Please design the block that links a router's sliding table to its lead screw.

It bolts under the table with two M5 screws, 16 mm to each side of the screw's axis, which runs 12 mm below the table. The 8 mm lead screw carries two equal brass nuts. Each has a 10.2 mm barrel reaching 6 mm past its flange's seat, and a flange 22 mm across, 3.5 mm thick and 10.5 mm over two flats, with two 3.2 mm holes 16 mm apart.

One nut is fixed and takes 150 N of thrust both ways. The other must not turn but must slide along the axis, pushed away from the first by a spring: 13 mm outside, 13 mm long as fitted, 32 N. The assembler holds spring and loose nut in by hand while winding in the screw.

The table covers the block from above. 5,000 a year.

The two nuts set the length. A 5 mm web for the fixed nut, 13 mm of spring and a keyed pocket for the loose flange add up to a block 23.5 mm long.

It is moulded in ABS. The fixed nut seats on the outer face of its web, held by two tapping screws in 2.3 mm pilots. Thrust one way presses on the web. The other way it pulls on the screws, which are 2.9 × 9.5 mm. Less the 3.5 mm flange and a 2.6 mm point, each has 3.4 mm of full thread in the web: 75 / (π × 2.9 × 3.4) = 2.4 MPa in the plastic.

The loose nut's pocket opens at the far face, within a finger's reach. It leaves 0.15 mm a side at the flats, so the nut slides but can't turn.

Between the webs the block is open below, with 3 mm left under the table. This avoids a thick lump of plastic. The flange is 42 × 6.5 mm. Beside the screw heads the wall thins to about 1.3 mm; thrust passes mainly through the fixed nut's web.

The part in FreeCAD (millimetres):

```python
"""Nut block. The fixed nut's seat lies on z = SPOT_FACE; between the two nuts' webs the block is open below"""

import math
import FreeCAD as App
import Part
from FreeCAD import Vector

POCKET_PLAY = 0.3  # a side, round the nuts' flanges; half as much on their flats
LEAD_IN = 0.5
M5_CLEAR = 5.5
NUT_FLANGE = 22
NUT_FLATS = 10.5
NUT_HOLES = 16
NUT_SEAT, NUT_WEB, NUT_FLOAT = 10.5, 5, 2  # the barrel's bore, the wall between fixed nut and spring, the room under the sprung flange
NUT_PILOT = 2.3
NUT_ROOM = 18.8
SPRING_L = 13
SPRING_BORE = 13.6
NUT_SPAN = NUT_WEB + SPRING_L  # from flange to flange
WALL = 3
THIN_RIB = 2
DRAFT, CORE_DRAFT = 0.5, 1
POCKET_CORNER, ROOT_R = 1.4, 1
SPOT_FACE = 0.5  # squares a seat in a drafted wall
BLOCK_FLANGE = 42
BLOCK_FLANGE_T = 6.5
BLOCK_BODY = 25
BLOCK_AXIS = 12
BLOCK_CHAMFER = 6
BLOCK_HOLES = 32
BLOCK_SCALLOP = 9.5
NUT_BLOCK_L, NUT_BLOCK_WEB, NUT_BLOCK_BAY, NUT_BLOCK_WING = 23.5, 5.6, 19.6, (12, 19, 3.5)
SCREW_BOSS = 10  # round an M5 hole
X = Vector(1, 0, 0)
Y = Vector(0, 1, 0)
Z = Vector(0, 0, 1)
BOTH = (-1, 1)


def slope(degrees):
    return math.tan(math.radians(degrees))


def core_pin(start, way, d, length, angle=CORE_DRAFT):
    """It widens from that diameter by its draft."""
    return Part.makeCone(d / 2, d / 2 + length * slope(angle), length, start, way)


def pocket(plane, u, v, depth, angle=CORE_DRAFT):
    """What a core leaves hollow: a rectangle between those bounds sunk along the plane's normal, with draft, round corners and a round floor."""
    lean = math.radians(angle)
    root = Vector(POCKET_CORNER - (depth - ROOT_R) * slope(angle) - ROOT_R / math.cos(lean), 0, depth - ROOT_R)
    wall_end, middle, floor_end = [
        root + Vector(ROOT_R * math.cos(a), 0, ROOT_R * math.sin(a))
        for a in (lean, (lean + math.pi / 2) / 2, math.pi / 2)
    ]
    # the wall's section, from a corner's axis outward
    lines = Part.makePolygon([floor_end, Vector(0, 0, depth), Vector(0, 0, 0), Vector(POCKET_CORNER, 0, 0), wall_end])
    section = Part.Face(Part.Wire(lines.Edges + [Part.Arc(wall_end, middle, floor_end).toShape()]))

    u0, u1 = min(u) + POCKET_CORNER, max(u) - POCKET_CORNER
    v0, v1 = min(v) + POCKET_CORNER, max(v) - POCKET_CORNER
    corners = [Vector(u1, v1, 0), Vector(u0, v1, 0), Vector(u0, v0, 0), Vector(u1, v0, 0)]
    parts = []
    for i, corner in enumerate(corners):
        profile = section.rotated(Vector(0, 0, 0), Z, 90 * i).translated(corner)
        parts.append(profile.revolve(corner, Z, 90))
        parts.append(profile.extrude(corners[i - 1] - corner))
    core = Part.makeBox(u1 - u0, v1 - v0, depth, Vector(u0, v0, 0))
    room = core.multiFuse(parts).removeSplitter()
    return room.transformed(plane.toMatrix())


def nut_flange(z, play=0, spread=0):
    """The flange's outline at that height, offset outward by the spread"""
    r = NUT_FLANGE / 2 + play + spread
    y = (NUT_FLATS + play) / 2 + spread
    x = math.sqrt(r**2 - y**2)
    a, b, c, d = Vector(x, -y, z), Vector(x, y, z), Vector(-x, y, z), Vector(-x, -y, z)
    return Part.Wire([
        Part.Arc(a, Vector(r, 0, z), b).toShape(),
        Part.makeLine(b, c),
        Part.Arc(c, Vector(-r, 0, z), d).toShape(),
        Part.makeLine(d, a),
    ])


def fixed_nut_seat(sink):
    """The room for the fixed nut and its screws: holes through the web, and the flange's recess, cut that far outward from the seat; in the nut's coordinates"""
    recess = Part.makeLoft(
        [nut_flange(-sink, POCKET_PLAY, sink * slope(CORE_DRAFT)), nut_flange(0, POCKET_PLAY)], True, True
    )
    holes = [Part.makeCylinder(NUT_SEAT / 2, NUT_WEB + LEAD_IN)]
    for side in BOTH:
        holes.append(Part.makeCylinder(NUT_PILOT / 2, NUT_WEB + LEAD_IN, Vector(side * NUT_HOLES / 2, 0, 0)))
    return recess.multiFuse(holes)


def sprung_nut_room(span, mouth):
    """The room for the spring, and the keyway for the flange that floats on it; in the fixed nut's coordinates"""
    seat, float_ = span - SPRING_L, span - NUT_FLOAT
    width = NUT_FLATS - 1
    room = Part.makeBox(NUT_ROOM, width, float_ - seat, Vector(-NUT_ROOM / 2, -width / 2, seat))
    room = room.makeFillet(4, [e for e in room.Edges if e.BoundBox.ZLength > 1])
    spring = Part.makeCone(
        SPRING_BORE / 2, SPRING_BORE / 2 + (mouth - seat) * slope(DRAFT), mouth - seat, Vector(0, 0, seat)
    )
    keyway = Part.Face(nut_flange(float_, POCKET_PLAY)).extrude(Vector(0, 0, mouth - LEAD_IN - float_))
    lead_in = Part.makeLoft(
        [nut_flange(mouth - LEAD_IN, POCKET_PLAY), nut_flange(mouth, POCKET_PLAY, LEAD_IN)], True, True
    )
    return room.multiFuse([spring, keyway, lead_in])


BLOCK_SEAT = App.Placement(Vector(0, BLOCK_AXIS, 0), App.Rotation(X, 90))


def block_body(length, hole_z):
    """A block under the table: its bore along z, the flange toward +y."""
    lean = slope(DRAFT)
    under = BLOCK_AXIS - BLOCK_FLANGE_T
    inset = BLOCK_FLANGE_T * lean
    # where the drafted side meets the chamfer, above the block's bottom
    rise = (BLOCK_CHAMFER - 2 * BLOCK_AXIS * lean) / (1 - lean)
    half = [
        (BLOCK_FLANGE / 2, BLOCK_AXIS),
        (BLOCK_FLANGE / 2 - inset, under),
        (BLOCK_BODY / 2 - inset, under),
        (BLOCK_BODY / 2 - BLOCK_CHAMFER + rise, rise - BLOCK_AXIS),
        (BLOCK_BODY / 2 - BLOCK_CHAMFER, -BLOCK_AXIS),
    ]
    points = [Vector(x, y, 0) for x, y in half] + [Vector(-x, y, 0) for x, y in reversed(half)]
    block = Part.Face(Part.makePolygon(points + points[:1])).extrude(Vector(0, 0, length))
    inner_corners = [
        e for e in block.Edges
        if e.BoundBox.ZLength > 1
        and abs(e.CenterOfMass.y - under) < 0.01
        and abs(e.CenterOfMass.x) < BLOCK_BODY / 2
    ]
    block = block.makeFillet(ROOT_R, inner_corners)

    # the draft of both ends
    drop = 2 * BLOCK_AXIS * lean
    ends = Part.makePolygon([
        Vector(-BLOCK_FLANGE, BLOCK_AXIS, 0),
        Vector(-BLOCK_FLANGE, BLOCK_AXIS, length),
        Vector(-BLOCK_FLANGE, -BLOCK_AXIS, length - drop),
        Vector(-BLOCK_FLANGE, -BLOCK_AXIS, drop),
        Vector(-BLOCK_FLANGE, BLOCK_AXIS, 0),
    ])
    block = block.common(Part.Face(ends).extrude(X * (2 * BLOCK_FLANGE)))

    for side in BOTH:
        seat = Vector(side * BLOCK_HOLES / 2, under, hole_z)
        block = block.cut(core_pin(seat, Y, M5_CLEAR, BLOCK_FLANGE_T))
        block = block.cut(core_pin(seat, -Y, BLOCK_SCALLOP, 2 * BLOCK_AXIS))
    return block


def block_pockets(lane, *spans):
    """Pockets in the flange's seat, on both sides of the bore"""
    inner, outer, depth = lane
    return [pocket(BLOCK_SEAT, (side * inner, side * outer), span, depth) for side in BOTH for span in spans]


middle = NUT_BLOCK_L / 2
body = block_body(NUT_BLOCK_L, middle)
hollows = [
    pocket(
        App.Placement(Vector(0, -BLOCK_AXIS, 0), App.Rotation(X, -90)),
        (-NUT_BLOCK_BAY / 2, NUT_BLOCK_BAY / 2),
        (-NUT_BLOCK_WEB, NUT_BLOCK_WEB - NUT_BLOCK_L),
        2 * BLOCK_AXIS - WALL,
        DRAFT,
    )
]
hollows += block_pockets(NUT_BLOCK_WING, (THIN_RIB, middle - SCREW_BOSS / 2), (middle + SCREW_BOSS / 2, NUT_BLOCK_L - THIN_RIB))
nuts = [fixed_nut_seat(1), sprung_nut_room(NUT_SPAN, NUT_BLOCK_L - SPOT_FACE)]
block = body
for hollow in hollows:
    block = block.cut(hollow)
for nut in nuts:
    block = block.cut(nut.translated(Vector(0, 0, SPOT_FACE)))

result = block.removeSplitter()
Part.show(result)
```
